- Holds the supply cable of a pool robot under its deck. The cable can be pulled straight up with 200 N, and it twists.
- Datum: the cable's axis, and the downward-facing end of the deck's sleeve around it. Sizes in mm.
- Cable anchor: a neck 16 square with rounded corners, from 0.1 above the sleeve's end to 3.6 below it. Under the neck is a round foot 23.6 across.
- Sleeve end: a ring, 23.9 inside and 27.6 outside, with a gap 16 wide on its outboard side.
- Two bosses for 3.5 thread-forming screws, flush with the ring, 17 either side of the axis.
- The anchor is already in its sleeve when this part goes on, sideways.
- Always wet, chlorinated.
- One per robot, 20,000 a year.

Since the anchor is in place first, the part must be open on one side: a flat plate, 44 x 28 x 3.5 mm, with a slot 16.2 wide. The slot's mouth flares so it finds the neck. The thickness leaves 0.1 mm in the 3.6 mm below the sleeve.

A pull lifts the foot against the plate and the plate against the sleeve, so the screws carry none of it. The foot laps the slot on three sides by about 130 mm², which gives 200 / 130 = 1.5 MPa. From there to the ring is a lever of only about 3 mm, so bending stays small.

The slot's straight sides stop the square neck from turning, and the two screws, 34 mm apart, stop the plate. Acetal keeps its size in water. As a plain plate it moulds without slides.

The part in CadQuery (millimetres):

```python
"""Cable fork. z is the cable's axis and points up: z = 0 is the plate's underside, and its top, at 3.5, lies against the sleeve's end. x points forward, and the slot opens outboard, toward +y."""

import math
import cadquery as cq

DRAFT = 0.6
SIDES = (1, -1)  # front, rear


def lean(length, angle=DRAFT):
    return abs(length) * math.tan(math.radians(angle))


FIXING = {2.9: (2.3, 3.2, 6), 3.5: (2.8, 3.9, 7.2), 4.2: (3.3, 4.6, 8.4)}
ANCHOR_NECK = 16
ANCHOR_SCREW_U = 17
FORK = (44, 28, 3.5)

long, wide, thick = FORK
half = ANCHOR_NECK / 2 + 0.1
grow = lean(thick)

underside = cq.Sketch().rect(long + 2 * grow, wide + 2 * grow).vertices().fillet(8 + grow).reset()
top = cq.Sketch().rect(long, wide).vertices().fillet(8).reset()
plate = (
    cq.Workplane("XY")
    .placeSketch(underside, top.moved(cq.Location(cq.Vector(0, 0, thick))))
    .loft(ruled=True)
)

slot = (
    cq.Workplane("XY")
    .polyline([(-half, -half), (half, -half), (half, wide / 2 - 2), (half + 2, wide / 2 + 1), (-half - 2, wide / 2 + 1), (-half, wide / 2 - 2)])
    .close()
    .extrude(thick, taper=-DRAFT)
)

holes = (
    cq.Workplane("XY")
    .pushPoints([(side * ANCHOR_SCREW_U, 0) for side in SIDES])
    .circle(FIXING[3.5][1] / 2)
    .extrude(thick, taper=-DRAFT)
)

result = plate.cut(slot).cut(holes)
```
